Design the piece that locks a drone's folding arm by hand. All x values are along the arm from the hinge pin.

- Fixed nose on the frame's side: 55 mm round from x = 16 to 41, then a cone down to 51.4 at x = 54
- Arm's barrel: 51 mm round from x = 59 to 122, then an M56 × 2 outside thread to x = 137; beyond it a 45 mm tube
- Locked, the piece bridges nose and barrel without play and resists 313 N m that tries to fold the arm up
- Unlocked, it stays on the arm, clear of the nose
- With the arm upright, it must come back far enough for its end to press on a flat 20.5 mm from the pin
- A wiper ring with a 12 mm spigot, threaded M56 × 2, closes the outer end
- Worked with wet gloves; dust and spray; 1,600 a year

A hand has to turn it, so the outside is a twelve-sided 6063 extrusion, 66 mm across flats. Sawn to 180 mm, it is bored from both ends and threaded from the rear.

Inside, a cone matches the nose. It acts about 47.5 mm from the pin, so it carries 313 / 0.0475 = 6.6 kN; at its 7.9° slope that pushes back with 0.9 kN, which the thread holds. Behind the cone, a 51.1 mm bore guides on the barrel.

The thread grips over 12 mm, so six turns free it. A 62 mm relief then lets the sleeve slide on, 45 mm in all, until its step meets the barrel's thread. Its mouth is then at x = 60, 6 mm clear of the nose. The relief leaves 2 mm of wall under the flats, as thin as the wall gets.

Locked, the mouth lies at x = 15, so it can reach the flat at 20.5 with thread still engaged. The rear thread takes the wiper ring. Hard anodising protects cone and threads.

The part in CadQuery (millimetres):

```python
"""Lock sleeve."""

import math

import cadquery as cq

NECK_D = 51
NOSE_D = 55
CONE_START = 41
NOSE_END = 54
CONE_END_D = 51.4
THREAD_START = 122
TONGUE_END = 137
SLEEVE_THREAD = 56
SLEEVE_START, SLEEVE_END, SLEEVE_FLATS, SLEEVE_CONE, SLEEVE_TIP_D = 15, 195, 66, 16, 60
SLEEVE_TRAVEL = 45
SLEEVE_GRIP = 12
SLEEVE_GUIDE_D, SLEEVE_RELIEF_D = NECK_D + 0.1, SLEEVE_THREAD + 6
SLEEVE_HOLLOW, MOUTH_HOLLOW = (141, 179), (22, 37)  # between the barrel's thread and the ring's, and between rim and cone
SLEEVE_STEP, SLEEVE_THREAD_START = THREAD_START - SLEEVE_TRAVEL, TONGUE_END - SLEEVE_GRIP
CONE_SLOPE = (NOSE_D - CONE_END_D) / (NOSE_END - CONE_START)
SLEEVE_MOUTH = [(NOSE_D + 1.4, SLEEVE_START), (NOSE_D + 0.4, SLEEVE_START + 0.5), (NOSE_D + 0.4, CONE_START - 0.4 / CONE_SLOPE),
                (SLEEVE_GUIDE_D, CONE_START + (NOSE_D - SLEEVE_GUIDE_D) / CONE_SLOPE), (SLEEVE_GUIDE_D, SLEEVE_STEP)]
SLEEVE_REAR = [(SLEEVE_RELIEF_D, SLEEVE_STEP), (SLEEVE_RELIEF_D, SLEEVE_THREAD_START), (SLEEVE_THREAD, SLEEVE_THREAD_START), (SLEEVE_THREAD, SLEEVE_HOLLOW[0]),
               *[(SLEEVE_RELIEF_D, x) for x in SLEEVE_HOLLOW], (SLEEVE_THREAD, SLEEVE_HOLLOW[1]), (SLEEVE_THREAD, SLEEVE_END)]


def turned(profile):
    """The piece turned about X from (diameter, place along the axis) points."""
    points = [(s, d / 2) for d, s in profile]
    return cq.Workplane("XZ").polyline(points).close().revolve(360, (0, 0, 0), (1, 0, 0))


corner_radius = SLEEVE_FLATS / 2 / math.cos(math.radians(15))
corners = [
    (corner_radius * math.cos(math.radians(a)), corner_radius * math.sin(math.radians(a)))
    for a in range(15, 375, 30)
]
outside = [(SLEEVE_TIP_D, SLEEVE_END), (69, SLEEVE_END - SLEEVE_CONE), (69, SLEEVE_START + 2), (65, SLEEVE_START)]
mouth_hollow = (
    cq.Workplane("YZ", origin=(MOUTH_HOLLOW[0], 0, 0))
    .circle(SLEEVE_RELIEF_D / 2)
    .extrude(MOUTH_HOLLOW[1] - MOUTH_HOLLOW[0])
)

sleeve = (
    cq.Workplane("YZ", origin=(SLEEVE_START, 0, 0))
    .polyline(corners)
    .close()
    .extrude(SLEEVE_END - SLEEVE_START)
    .intersect(turned(SLEEVE_MOUTH + SLEEVE_REAR + outside))
    .cut(mouth_hollow)
)

result = sleeve
```
